3,000 a year are needed of a cover that closes a ball screw's bearing housing, clamps the bearings' outer rings and holds the front seal. Datum: the front face of the shim on those rings, z = 0, with z forward along the screw's axis; mm.

- Housing: bore 42 H6, front face at z = 2.5, flat over 50 × 50 about the axis. The clamp must act on the shim (30 to 41.8 in diameter), never on this face; shims hold the 2.5 within 0.05.
- Four M5 × 20 socket screws, heads 8.5 × 5, on a 52 circle at 45°; housing threads run from 9 to 20 below its face. Clamp 20 kN in all.
- Lip seal 35 × 5, z = 0 to 5, pressed in from the front.
- A turning nut: 29 in diameter from z = 7.5, 35 from z = 9.5. Its spanner needs everything beyond z = 12.
- Thrust 7.5 kN forward; coolant mist.

The clamp must reach the shim first, so the spigot is 2.65 long and leaves 0.15 under the plate. At 41.975 in diameter it also centres the seal.

I mill the outline and holes from 50 square C45 bar, then turn the spigot, its face and the 35 seal seat in one chucking so that they run true. Nickel plating, masked at the fits, resists the mist.

The plate ends at z = 10.5. A 36 opening, 3.5 deep, gives the nut's 35 corners 0.5 all round. A 30° lead-in below it guides the seal into its seat.

Counterbores 5.3 deep sink the screw heads by 0.3. Trimming the corners to a 63 circle leaves 1 mm of wall outside them. The floor under each head is only 2.55 thick, and the screws pull about 5 mm outside the spigot's edge. Bending there is the weak spot and needs a load test.

CAD program (OpenSCAD, mm):

```openscad
// Cover.

$fn = 192;

LENGTH = 35;
EDGE = 0.5;
BEARING_OD = 42;
BEARING_WIDTH = 12;
COLLAR_LENGTH = 8;
MOUTH = 0.3;  // chamfer at close fits
SEAL_OD = 35;
LEAD_ANGLE = 30;
COVER_SQUARE = 50;
COVER_CORNERS = 63;
COVER_PROUD = 8;
COVER_GAP = 0.15;  // shimmed to +-0.05, so that the spigot clamps the outer rings; filled with flange sealant
SHIM = 0.5;
SPIGOT_D = BEARING_OD - 0.025;  // upper limit of 42 f7: centres the cover in the bearing seat
OPENING = 36;  // room for the nut, which enters the cover
OPENING_DEPTH = 3.5;
SCREW_CIRCLE = 52;
SCREW_HOLE = 5.5;
SCREW_CBORE = 9;
SCREW_CBORE_DEPTH = 5.3;
SHOULDER_Z = COLLAR_LENGTH;
PAIR_Z = SHOULDER_Z + 2 * BEARING_WIDTH;
SPIGOT_Z = PAIR_Z + SHIM;
COVER_LENGTH = LENGTH + COVER_PROUD - SPIGOT_Z;
SPIGOT_LENGTH = LENGTH + COVER_GAP - SPIGOT_Z;
LEAD_SLOPE = tan(LEAD_ANGLE);
COVER_LEAD_IN = (OPENING - SEAL_OD) / 2 / LEAD_SLOPE;
eps = 0.01;

// square with rounded corners, chamfered all round at both ends
module plate(height) {
    intersection() {
        hull() {
            translate([0, 0, height / 2]) {
                cube([COVER_SQUARE, COVER_SQUARE, height - 2 * EDGE], center = true);
                cube([COVER_SQUARE - 2 * EDGE, COVER_SQUARE - 2 * EDGE, height], center = true);
            }
        }
        hull() {
            translate([0, 0, EDGE])
                cylinder(d = COVER_CORNERS, h = height - 2 * EDGE);
            cylinder(d = COVER_CORNERS - 2 * EDGE, h = height);
        }
    }
}

module spigot() {
    r = SPIGOT_D / 2;
    top = SPIGOT_LENGTH + EDGE;  // reaches into the plate
    rotate_extrude()
        polygon([[0, 0], [r - MOUTH, 0], [r, MOUTH], [r, top], [0, top]]);
}

// seal seat, its lead-in and the nut's opening
module bore() {
    step = COVER_LENGTH - OPENING_DEPTH;
    rotate_extrude()
        polygon([
            [0, -eps],
            [SEAL_OD / 2 + EDGE, -eps],
            [SEAL_OD / 2 + EDGE, 0],
            [SEAL_OD / 2, EDGE],
            [SEAL_OD / 2, step - COVER_LEAD_IN],
            [OPENING / 2, step],
            [OPENING / 2, COVER_LENGTH - EDGE],
            [OPENING / 2 + EDGE, COVER_LENGTH],
            [OPENING / 2 + EDGE, COVER_LENGTH + eps],
            [0, COVER_LENGTH + eps]
        ]);
}

module screw_hole() {
    translate([0, 0, -eps])
        cylinder(d = SCREW_HOLE, h = COVER_LENGTH + 2 * eps);
    translate([0, 0, COVER_LENGTH - SCREW_CBORE_DEPTH])
        cylinder(d = SCREW_CBORE, h = SCREW_CBORE_DEPTH + eps);
}

module cover() {
    difference() {
        union() {
            translate([0, 0, SPIGOT_LENGTH])
                plate(COVER_LENGTH - SPIGOT_LENGTH);
            spigot();
        }
        bore();
        for (angle = [45 : 90 : 315])
            rotate([0, 0, angle])
                translate([SCREW_CIRCLE / 2, 0, 0])
                    screw_hole();
    }
}

cover();
```
